This part turns inside a valve body and joins a dosing cylinder first to the hopper, then to the outlet.

**Chamber:** 304 stainless, 56 mm bore, 48 mm long. Heights are from its floor.
**Ports:** 22 mm, centred 24 mm up: hopper at 0°, cylinder at 90°, drain at 270°. The outlet is a 15 mm hole in the floor, 27 mm off the axis at 90°.
**Motion:** at rest, hopper to cylinder, all else shut. After turning +90°, cylinder to outlet, all else shut.
**Drive:** a spindle head, 37 × 22 mm with 5 mm corners, reaching down from 47.5 to 39 mm. At rest its arms reach 16 mm towards the hopper and 21 mm away. Torque peaks at 10 Nm.
**Duty:** paste to 0.75 MPa and 80 °C; the part may be 60 K warmer than the body. Slides out for washing.

300 a year.

Sealing without rings needs a small gap that survives heat. Made of the body's own 304, the part takes up only 17 × 10⁻⁶ × 56 × 60 = 0.06 mm when 60 K warmer. It is turned to 55.85 mm and hard chromed 0.02 mm a side, so that like steels do not gall; 0.11 mm of play remains.

Two 22 mm bores meet at right angles, each running 8 mm past the axis, and form the L passage. A 15 mm slot runs from one bore to the front face, outwards from 14 mm radius. A quarter turn brings it over the outlet, while solid metal covers hopper and drain.

The part is 47.6 mm long, 0.4 mm less than the chamber. The pocket for the spindle head has 0.1 mm of play all round, so the rotor floats and paste pressure pushes it towards the shut hopper and drain ports. The pocket's arms are unequal, so it fits only one way. Its floor is 3.8 mm above the bores.

CAD program (CadQuery, mm):

```python
"""Rotor, as it stands at rest: z = 0 is on the ports' axes, 24 mm above the chamber's floor; +X points to the hopper, +Y to the cylinder."""

import cadquery as cq

VALVE_DEPTH = 72
VALVE_WALL = 12
ROTOR_D = 56
ROTOR_PLAY = 0.15
PORT_D = 22
PORT_PAST = 8
OUTLET_D = 15
SLOT_FLOOR = 14
FLOOR, BACK = VALVE_WALL - VALVE_DEPTH / 2, VALVE_DEPTH / 2
COVER_SPIGOT = 12
ROTOR_ENDS = (FLOOR + 0.1, BACK - COVER_SPIGOT - 0.3)
DRIVER_ARMS, DRIVER_W, DRIVER_R, DRIVER_Z, DRIVER_PLAY = (-21, 16), 22, 5, (15, 23.5), 0.1  # unequal arms: the rotor goes on one way only


def driver(z0, z1, play=0):
    """The spindle's head, or its pocket in the rotor."""
    return (
        cq.Workplane("XY", origin=(sum(DRIVER_ARMS) / 2, 0, z0))
        .rect(DRIVER_ARMS[1] - DRIVER_ARMS[0] + 2 * play, DRIVER_W + 2 * play)
        .extrude(z1 - z0)
        .edges("|Z")
        .fillet(DRIVER_R + play)
    )


front, back = ROTOR_ENDS
rotor = (
    cq.Workplane("XY", origin=(0, 0, front))
    .circle((ROTOR_D - ROTOR_PLAY) / 2)
    .extrude(back - front)
    .faces("<Z or >Z")
    .edges()
    .chamfer(0.5)
)

# L passage: as drawn it joins hopper and cylinder; a quarter turn brings the slot to the outlet
port_x = cq.Workplane("YZ", origin=(-PORT_PAST, 0, 0)).circle(PORT_D / 2).extrude(ROTOR_D)
port_y = cq.Workplane("XZ", origin=(0, -PORT_PAST, 0)).circle(PORT_D / 2).extrude(-ROTOR_D)
slot = cq.Workplane("XY", origin=(SLOT_FLOOR, 0, front)).box(
    ROTOR_D - SLOT_FLOOR, OUTLET_D, -front, centered=(False, True, False)
)

result = (
    rotor.cut(port_x)
    .cut(port_y)
    .cut(slot)
    .cut(driver(DRIVER_Z[0] - 0.2, back, DRIVER_PLAY))
)
```
